An operator guides a welding robot by hand and needs something to hold beside the torch.
- It stands on a flat metal block and is fixed by one M6 screw, which comes up through the block and enters the handle by 16 mm.
- A grip body starts near the handle's foot, 34 mm to the side of the handle's axis and 12 mm behind it. Its top is there 5 mm below the block's top, and rises away from the handle at 38 degrees to the block. The torch body, up to 38 mm thick, stands parallel to the handle, 63 mm from axis to axis. Gloved fingers must fit between the handle and both.
- Room above the block: 150 mm.
- The hand pushes or pulls sideways with up to 150 N, about 60 mm above the block.
- The torch is close by, so the handle should not conduct electricity or feel hot or cold, and should be easy to spot.
- No sharp edges.
- 300 a year.

Acetal does not conduct, feels neutral in the hand and can be bought as yellow bar. At 300 a year turning needs no mould.

The handle is 22 mm thick and 112 mm long, enough for a gloved hand. Above its foot it leaves the fingers at least 31 mm to the grip body and 33 mm to the torch; a finger 22 mm thick in a 3 mm glove takes 28 mm. A collar of 25 mm at the foot widens its stand on the block and stops the hand from sliding down. The free end is rounded with a radius of 8 mm.

The M6 thread is cut straight into the plastic, 18 mm deep, so the screw does not bottom. The push gives 150 x 60 = 9,000 N mm. Over a 22 mm section with a 6 mm hole that is about 9 MPa, far below what acetal bears.

The model, in FreeCAD:

```python
"""Handle."""

import math
import FreeCAD as App
import Part
from FreeCAD import Vector

HANDLE_D = 22
HANDLE_L = 112
PITCH = {2.5: 0.45, 3: 0.5, 4: 0.7, 5: 0.8, 6: 1, 8: 1.25, 10: 1.5}
CORE = {2.5: 2.05, 3: 2.5, 4: 3.3, 5: 4.2, 6: 5, 8: 6.8, 10: 8.5}


def half_section(*points):
    """A face in the XZ plane through (radius, z) points, to revolve; a pair of points stands for an arc through the first to the second."""
    edges = []
    here = Vector(points[0][0], 0, points[0][1])
    for step in (*points[1:], points[0]):
        if isinstance(step[0], tuple):
            middle, end = [Vector(x, 0, z) for x, z in step]
            edges.append(Part.Arc(here, middle, end).toShape())
        else:
            end = Vector(step[0], 0, step[1])
            edges.append(Part.LineSegment(here, end).toShape())
        here = end
    return Part.Face(Part.Wire(edges))


def holes(shape, places, d, depth):
    """Holes that go in against each place's z."""
    for origin, z_dir in places:
        shape = shape.cut(Part.makeCylinder(d / 2, depth, origin, z_dir * -1))
    return shape


def blind_threads(shape, places, d, depth):
    """Tapped holes, with the core drilled three pitches deeper."""
    shape = holes(shape, places, d, depth)
    return holes(shape, places, CORE[d], depth + 3 * PITCH[d])


r = HANDLE_D / 2
section = half_section((0, 0), (r + 1.5, 0), (r + 1.5, 4), (r, 5.5), (r, HANDLE_L - 8), ((r - 8 + 8 / math.sqrt(2), HANDLE_L - 8 + 8 / math.sqrt(2)), (r - 8, HANDLE_L)), (0, HANDLE_L))
handle = section.revolve(Vector(0, 0, 0), Vector(0, 0, 1), 360)
handle = blind_threads(handle, [(Vector(0, 0, 0), Vector(0, 0, -1))], 6, 18)

result = handle
Part.show(result)
```
